- White upper cover of a robot mower, out in sun and rain. 30,000 a year.
- Datum: ground under the rear axle, X forward, Z up. Places with ±Y come in pairs.
- It meets a skirt along a seam that runs from Z 212 at the tail to about 110 at the nose.
- Chassis screws from below: (-40, ±46, 216), (132, ±165, 203), (302, ±140, 158), (388, ±34, 168). Skirt screws: (52, ±122, 205), (82, ±196, 188).
- Four 16 mm ultrasonic sensors in 19 mm seats: (250, ±51, 234) facing ahead, (249, ±121, 214) turned 60 degrees out.
- Stop cap at X 68, pressed 3 mm onto a floor at Z 240. Keys over a board at Z 226. Two rain pins at (167, ±7).
- The cap's four pins pass through its floor at (98, ±16) and (50, ±34), to switches on the key board.
- Board screws from below: key board (48, ±53, 226), (92, ±52, 226), (153, ±27, 226); side lamps (112, ±206, 184); satellite antenna (8, 0, 220), (-60, 0, 220).
- A red lens over each side lamp, flush in a slanted window within X 58 to 124 and Y ±220 to ±253.
- Leads run under the nose, up to Z 137.
- Suspension brackets hang on the nose's flanks, with M4 screws at X 406, Z 156 and X 464, Z 135. Each spring pushes up with as much as 64 N.

Sun and colour point to ASA, and the number of seats and bosses to one large moulding with a 3 mm wall. It parts along the seam, and its side walls lean 1 degree so that it leaves the mould.

The screws of chassis, skirt and boards come from below into bosses under the roof, so the roof has no screw holes for rain. The roof domes, which sheds water and stiffens it. Each sensor looks out of a pod, with a scoop cut in front to keep its beam free.

The stop cap sits in a tapered well with its own floor. The keys and rain pins have thickened surrounds, and a shallow dish round the pins collects the first drops.

The springs push up beside the nose, with up to 64 N a side, and so twist its flanks. Two cross ribs, 1.8 mm thick at X 418 and 452, tie the flanks together between the brackets.

Side cores form the forward sensors' bores and the bracket holes. The outer sensors' seats and the stop cap's stem hole are drilled.

The model, in FreeCAD:

```python
"""Top shell."""

import math

import FreeCAD as App
import Part
from FreeCAD import Vector

WALL = 3
SHELL_PLAN = [(-112, 46, 8), (-32, 76, 10), (68, 252, 8), (126, 258), (291, 258, 28), (376, 74, 8), (480, 62), (535, 44, 16)]
PLAN_Z = 150  # the height at which the plans hold
BELT = [(-140, 212), (-30, 208), (126, 161), (285, 123), (375, 141), (560, 106)]  # the seam between shell and skirt
CROWN_Y = (30, 54, 72, 90, 120, 175, 225, 255, 290)
CROWN = [  # x, width of the spine in per cent, heights on the centre line and at CROWN_Y
    (-135, 100, 222, 222, 221, 220, 219, 214, 200, 180, 165, 130),
    (-60, 100, 236, 235, 234, 232, 230, 223, 205, 186, 170, 130),
    (0, 100, 246, 245, 244, 242, 239, 233, 214, 192, 176, 130),
    (60, 100, 252, 251, 250, 248, 246, 239, 221, 201, 186, 130),
    (120, 100, 254, 253, 251, 249, 246, 239, 221, 200, 177, 120),
    (180, 100, 249, 248, 245, 242, 238, 231, 210, 185, 161, 108),
    (240, 100, 237, 236, 234, 229, 223, 216, 196, 169, 146, 98),
    (290, 100, 223, 222, 221, 215, 203, 194, 175, 152, 133, 92),
    (335, 100, 208, 207, 206, 199, 173, 163, 143, 120, 104, 70),
    (378, 102, 193, 192, 191, 184, 150, 136, 112, 92, 80, 55),
    (430, 96, 172, 171, 170, 163, 128, 110, 90, 72, 62, 40),
    (480, 88, 150, 149, 148, 141, 108, 90, 72, 56, 46, 28),
    (520, 76, 130, 129, 128, 122, 92, 74, 58, 44, 34, 18),
    (550, 66, 112, 111, 110, 105, 78, 62, 46, 32, 24, 10),
]
WING_FACET = [(-32, 76, 213), (68, 252, 183), (68, 90, 243)]
TAIL_FACET = [(-112, 46, 217), (-32, 76, 213), (-20, 58, 238)]
END_FACET = [(-112, -50, 217), (-112, 50, 217), (-103, 0, 229)]
SONARS = [((250, 51, 234), 0, 100), ((249, 121, 214), 60, 46)]  # face, bearing from straight ahead, length of its pod
SLEEVE_D = 19
POD_R = 15
SCOOP_R = 12.5
LENS_PLAN = [(58, 220, 1), (73, 247, 1), (124, 253, 1), (119, 239, 1)]
STOP_X = 68
STOP_FLOOR = 240
STOP_PLAN = [(-30, 33, 4), (-5, 52, 5), (38, 22, 4)]
STOP_PINS = [(30, 16), (-18, 34)]  # four switches lie near the cap's rim, so that one opens however the cap tilts
ROUND_KEY, ROUND_KEY_D = (121, 47), 18
MODE_KEY = [(123, 1.5, 1.5), (139, 1.5, 1.5), (139, 19, 7.5), (123, 19, 7.5)]
RAIN_PIN, RAIN_SEAT = (167, 7), 247
RAIN_DISH, RAIN_DISH_Z = (8, 23, 3.9), 248.2
KEY_BOARD_Z, KEYPAD_Z = 226, 232.7  # their top faces
KEY_BOARD_SCREWS = [(48, 53), (92, 52), (153, 27)]
ANTENNA_X, ANTENNA_Z, ANTENNA_EAR = -26, 220, 34
LAMP_SCREW = (112, 206, 184)
SHELL_SCREWS = [(-40, 46, 216), (132, 165, 203), (302, 140, 158), (388, 34, 168)]  # chassis to shell
SKIRT_SCREWS = [(52, 122, 205), (82, 196, 188)]
STEM_D = 7
TOWER_TOP = (452, 108, 194)
BRACKET_SCREWS = [(406, 156), (464, 135)]  # x and z on the nose's flank
NOSE_RIBS, NOSE_RIB_T = [(418, 146), (452, 140)], 1.8  # x and lower edge: two ribs tie the flanks together between the brackets, over the leads
BIG, SMALL = (4.2, 3.4, 4.6, 9), (2.9, 2.3, 3.2, 6.4)
RIB_ROOT_R = 0.8
SIDES = (1, -1)  # left, right


def tan(angle):
    return math.tan(math.radians(angle))


def polar(radius, angle):
    return radius * math.cos(math.radians(angle)), radius * math.sin(math.radians(angle))


def unit(v):
    return v / v.Length


def flipped(points):
    return [(p[0], -p[1], *p[2:]) for p in points]


def pairs(points):
    """Each place on the left and on the right."""
    return [q for p in points for q in (p, *flipped([p]))]


def both(half):
    """A symmetric outline from its left half, listed from back to front."""
    return flipped(half) + half[::-1]


def rect(x0, x1, y0, y1, r=0):
    return [(x0, y0, r), (x1, y0, r), (x1, y1, r), (x0, y1, r)]


def centred(length, width, r=0):
    return rect(-length / 2, length / 2, -width / 2, width / 2, r)


def height(line, x):
    (x0, z0), (x1, z1) = next((a, b) for a, b in zip(line, line[1:]) if x <= b[0])
    return z0 + (z1 - z0) * (x - x0) / (x1 - x0)


def outline(corners, z=0, grow=0):
    """A closed wire with rounded corners, moved outward by grow."""
    spots = [Vector(c[0], c[1], z) for c in corners]
    hand = math.copysign(1, sum(a.cross(b).z for a, b in zip(spots, spots[1:] + spots[:1])))
    runs = []
    for k, corner in enumerate(corners):
        u, v = unit(spots[k] - spots[k - 1]), unit(spots[(k + 1) % len(spots)] - spots[k])
        tip = spots[k] + Vector(u.y + v.y, -u.x - v.x, 0) * (hand * grow / (1 + u.dot(v)))
        if len(corner) < 3 or not corner[2]:
            runs.append([tip])
            continue
        turn = math.acos(u.dot(v))
        radius = max(corner[2] + grow * math.copysign(1, hand * u.cross(v).z), 0.2)
        leg = radius * math.tan(turn / 2)
        runs.append([tip - u * leg, tip + unit(v - u) * (radius * (1 / math.cos(turn / 2) - 1)), tip + v * leg])
    edges = []
    for run, following in zip(runs, runs[1:] + runs[:1]):
        if len(run) == 3:
            edges.append(Part.Arc(*run).toShape())
        edges.append(Part.LineSegment(run[-1], following[0]).toShape())
    return Part.Wire(edges)


def ruled(wires):
    """A loft with straight sides; where they are flat, they are true planes."""
    def true(face):
        if not isinstance(face.Surface, Part.BSplineSurface) or any(isinstance(e.Curve, Part.Circle) for e in face.Edges):
            return face
        corners = [v.Point for v in face.OuterWire.OrderedVertexes]
        a, b, c, d = corners
        flat = abs(unit((b - a).cross(c - a)).dot(d - a)) < 1e-7
        return Part.Face(Part.makePolygon(corners + corners[:1])) if flat else face

    return Part.Solid(Part.Shell([true(face) for face in Part.makeLoft(wires, True, True).Faces]))


def tiers(corners, *levels):
    """A ruled loft of one outline through levels (z, grow)."""
    return ruled([outline(corners, z, grow) for z, grow in levels])


def drafted(corners, z0, z1, draft=1, grow=0):
    """A prism that narrows from z0 toward z1."""
    return tiers(corners, (z0, grow), (z1, grow - abs(z1 - z0) * tan(draft)))


def cone(d, z0, z1, draft=1, at=(0, 0)):
    """A round pin or hole, d across at z0, that narrows toward z1."""
    length = abs(z1 - z0)
    low, high = d / 2, d / 2 - length * tan(draft)
    if z1 < z0:
        low, high = high, low
    return Part.makeCone(low, high, length, Vector(at[0], at[1], min(z0, z1)))


def rod(d, z0, z1, at=(0, 0)):
    return Part.makeCylinder(d / 2, z1 - z0, Vector(at[0], at[1], z0))


def rib(a, b, thick, z0, z1, draft=0.6):
    """A rib from a to b, thick at its root z0."""
    side = unit(Vector(a[1] - b[1], b[0] - a[0], 0)) * (thick / 2)
    return drafted([(p[0] + s * side.x, p[1] + s * side.y) for p, s in ((a, 1), (b, 1), (b, -1), (a, -1))], z0, z1, draft)


def under(line):
    """All that lies under a line (x, z)."""
    points = [Vector(x, -400, z) for x, z in line + [(line[-1][0], -200), (line[0][0], -200)]]
    return Part.Face(Part.makePolygon(points + points[:1])).extrude(Vector(0, 800, 0))


def placed(shape, place):
    return shape.transformed(place.toMatrix())


def past(points, sink=0):
    """All that lies over the plane through three points, which is moved in by sink."""
    a, b, c = [Vector(*p) for p in points]
    normal = unit((b - a).cross(c - a))
    normal = normal * math.copysign(1, normal.z)
    space = Part.makeBox(1800, 1800, 500, Vector(-900, -900, 0))
    return placed(space, App.Placement(a - normal * sink, App.Rotation(Vector(0, 0, 1), normal)))


def facing(at, way, x):
    """The place whose Z points along way."""
    z, x = unit(Vector(*way)), unit(Vector(*x))
    return App.Placement(Vector(*at), App.Rotation(x, z.cross(x), z, "ZXY"))


def other_hand(shape):
    return shape.mirror(Vector(0, 0, 0), Vector(0, 1, 0))


def boss(at, top, root, screw=BIG, depth=15):
    """A screw boss and its pilot hole, which opens at top."""
    lead = cone(screw[0] + 0.8, top - 0.3, top + 0.5, 45, at)
    return cone(screw[3], top, root, -0.6, at), cone(screw[1] + 0.1, top, top + depth, 0.5, at).fuse(lead)


def smooth(points):
    """Twice as many points, on the cubic B-spline of a control polygon."""
    def blend(row):
        return [row[0], *((a + b * 4 + c) / 6 for a, b, c in zip(row, row[1:], row[2:])), row[-1]]

    corners = [points[0], *((a + b * 6 + c) / 8 for a, b, c in zip(points, points[1:], points[2:])), points[-1]]
    return blend([p for corner, a, b in zip(corners, points, points[1:]) for p in (corner, (a + b) / 2)] + corners[-1:])


def crown(sink=0):
    """The sculpted top, lofted through the CROWN rows, and sunk square to itself."""
    rows = []
    for x, spine, top, *heights in CROWN:
        half = [Vector(x, y * (spine / 100 if y < 100 else 1), z) for y, z in zip(CROWN_Y, heights)]
        rows.append(smooth([Vector(p.x, -p.y, p.z) for p in half[::-1]] + [Vector(x, 0, top)] + half))
    net = list(zip(*map(smooth, zip(*rows))))
    last_i, last_j = len(net) - 1, len(net[0]) - 1

    def sunk(i, j):
        along, over = net[min(i + 1, last_i)][j] - net[max(i - 1, 0)][j], net[i][min(j + 1, last_j)] - net[i][max(j - 1, 0)]
        return net[i][j] - unit(along.cross(over)) * sink

    steps = [float(j) for j in range(last_j + 1)]
    wires = []
    for i in range(last_i + 1):
        curve = Part.BSplineCurve()
        curve.interpolate(Points=[sunk(i, j) for j in range(last_j + 1)], Parameters=steps)
        wires.append(Part.Wire([curve.toShape()]))
    skin = Part.makeLoft(wires, False, False, False, 8).Faces[0]
    return skin.extrude(Vector(0, 0, -250))


def shell_walls(sink=0):
    return tiers(both(SHELL_PLAN), *((z, (PLAN_Z - z) * tan(1) - sink) for z in (95, 270)))


def sonar_places():
    """Each sensor's face, with Z along its beam, which rises 2 degrees, and its pod's length."""
    return [(facing((x, s * y, z), (*polar(1, s * bearing), tan(2)), (*polar(1, s * bearing - 90), 0)), length) for (x, y, z), bearing, length in SONARS for s in SIDES]


def arch(radius, z, drop=0, flare=25):
    """A round top with flaring legs, across Z, as the section of a pod (Y is down) or, turned over, of a scoop."""
    (x, y), leg = polar(radius, flare), 26
    left, right = Vector(-x, drop - y, z), Vector(x, drop - y, z)
    feet = [right, right + Vector(leg * tan(flare), leg, 0), left + Vector(-leg * tan(flare), leg, 0), left]
    top = Part.Arc(left, Vector(0, drop - radius, z), right).toShape()
    return Part.Wire([top, *(Part.LineSegment(a, b).toShape() for a, b in zip(feet, feet[1:]))])


def pod(length, sink=0):
    arches = [arch(POD_R - 1 - sink, -sink), arch(POD_R - 1 - sink, -length / 2, -length / 45), arch(POD_R - 4 - sink, -length * 1.1, length / 30)]
    return Part.makeLoft(arches, True, False, False, 8)


def scoop(sink=0):
    turned = App.Placement(Vector(0, 0, 0), App.Rotation(Vector(0, 0, 1), 180))
    return placed(ruled([arch(SCOOP_R + sink, -sink, 0, 12), arch(SCOOP_R + sink, 125, -10, 12)]), turned)


def faceted(sink=0):
    """The shell's outer form, or with sink its hollow."""
    form = crown(sink).common(shell_walls(sink))
    facets = past(WING_FACET, sink).common(past(TAIL_FACET, sink))
    return form.cut(facets).cut(other_hand(facets)).cut(past(END_FACET, sink)).Solids[0]


def hull(form, sink=0):
    """The form with the sensors' pods and scoops."""
    for place, length in sonar_places():
        form = form.fuse(placed(pod(length, sink), place)).cut(placed(scoop(sink), place)).removeSplitter()
    return form.Solids[0]


def flank(x, z, side=1):
    """A place on the nose's flank, with Z outward."""
    (x0, y0, _), (x1, y1) = SHELL_PLAN[5:7]
    out = unit(Vector(y0 - y1, x1 - x0, 0))
    y = height([(x0, y0), (x1, y1)], x) + (PLAN_Z - z) * tan(1) / out.y
    return facing((x, side * y, z), (out.x, side * out.y, tan(1)), (-side * out.y, out.x, 0))


def lens_window(side):
    return drafted(LENS_PLAN if side > 0 else flipped(LENS_PLAN), 160, 205, -1, -0.3)


def key_prisms(z0, z1, draft, grow=0):
    return [*(cone(ROUND_KEY_D + 2 * grow, z0, z1, draft, at) for at in pairs([ROUND_KEY])), *(drafted(key, z0, z1, draft, grow) for key in (MODE_KEY, flipped(MODE_KEY)))]


def stop_switches():
    return pairs([(STOP_X + x, y) for x, y in STOP_PINS])


def shell_ports():
    """What side cores form: the forward sensors' bores, and the holes for the spring brackets' screws."""
    bores = [placed(cone(SLEEVE_D - 0.4, -WALL - 1, 1, -3), place) for place, _ in sonar_places()[:2]]
    return bores + [placed(cone(4.3, -WALL - 0.5, 0.5, -8), flank(x, z, s)) for x, z in BRACKET_SCREWS for s in SIDES]


def top_shell_body():
    stop = Vector(STOP_X, 0, 0)
    hollow = faceted(WALL)

    def roof(x, y):
        line = Part.makeLine(Vector(x, y, 0), Vector(x, y, 400))
        return max(v.Z for v in hollow.common(line).Vertexes)

    posts = [boss((x, y), z, 260, BIG, roof(x, y) - z - 0.5) for x, y, z in pairs(SHELL_SCREWS + SKIRT_SCREWS)]
    small = [(*at, KEY_BOARD_Z) for at in pairs(KEY_BOARD_SCREWS)] + pairs([LAMP_SCREW]) + [(ANTENNA_X + s * ANTENNA_EAR, 0, ANTENNA_Z) for s in SIDES]
    posts += [boss((x, y), z, 260, SMALL, roof(x, y) - z - 0.5) for x, y, z in small]

    fittings = [post for post, _ in posts]
    fittings.append(drafted(both(STOP_PLAN), STOP_FLOOR - WALL, 260, -1, 0.6 + 2.4).translated(stop))
    fittings += [cone(6, 238, 260, -1, at) for at in pairs([RAIN_PIN])]
    fittings += key_prisms(KEYPAD_Z, 260, -0.6, 2)
    fittings += [rib((x, -TOWER_TOP[1]), (x, TOWER_TOP[1]), NOSE_RIB_T, roof(x, 0) + 1, z) for x, z in NOSE_RIBS]

    body = hull(faceted()).cut(hull(hollow, WALL).cut(fittings))
    body = body.cut(under(BELT))
    body = body.cut([hole for _, hole in posts])
    body = body.cut(tiers(both(STOP_PLAN), (STOP_FLOOR, 0.6), (247.5, 0.8), (256, 4.5)).translated(stop))
    body = body.cut([rod(5.6, 230, 245, at) for at in stop_switches()])
    body = body.cut(key_prisms(KEYPAD_Z - 1, 260, 1, 0.6))
    body = body.cut([rod(2.6, 230, 260, at).fuse(cone(4.8, RAIN_SEAT, 260, -1, at)) for at in pairs([RAIN_PIN])])
    body = body.cut(drafted(centred(*RAIN_DISH), RAIN_DISH_Z, RAIN_DISH_Z + 3, -20).translated(Vector(RAIN_PIN[0], 0, 0)))
    body = body.cut([lens_window(s) for s in SIDES])
    roots = [edge for x, z in NOSE_RIBS for edge in body.Edges if all(abs(v.X - x) < NOSE_RIB_T for v in edge.Vertexes) and edge.CenterOfMass.z > z + 1]
    return body.makeFillet(RIB_ROOT_R, roots)


result = top_shell_body()
result = result.cut(shell_ports())
result = result.cut([placed(rod(SLEEVE_D, -WALL - 1, 1), place) for place, _ in sonar_places()[2:]])
result = result.cut(rod(STEM_D + 0.6, 230, 245, (STOP_X, 0)))
Part.show(result)
```
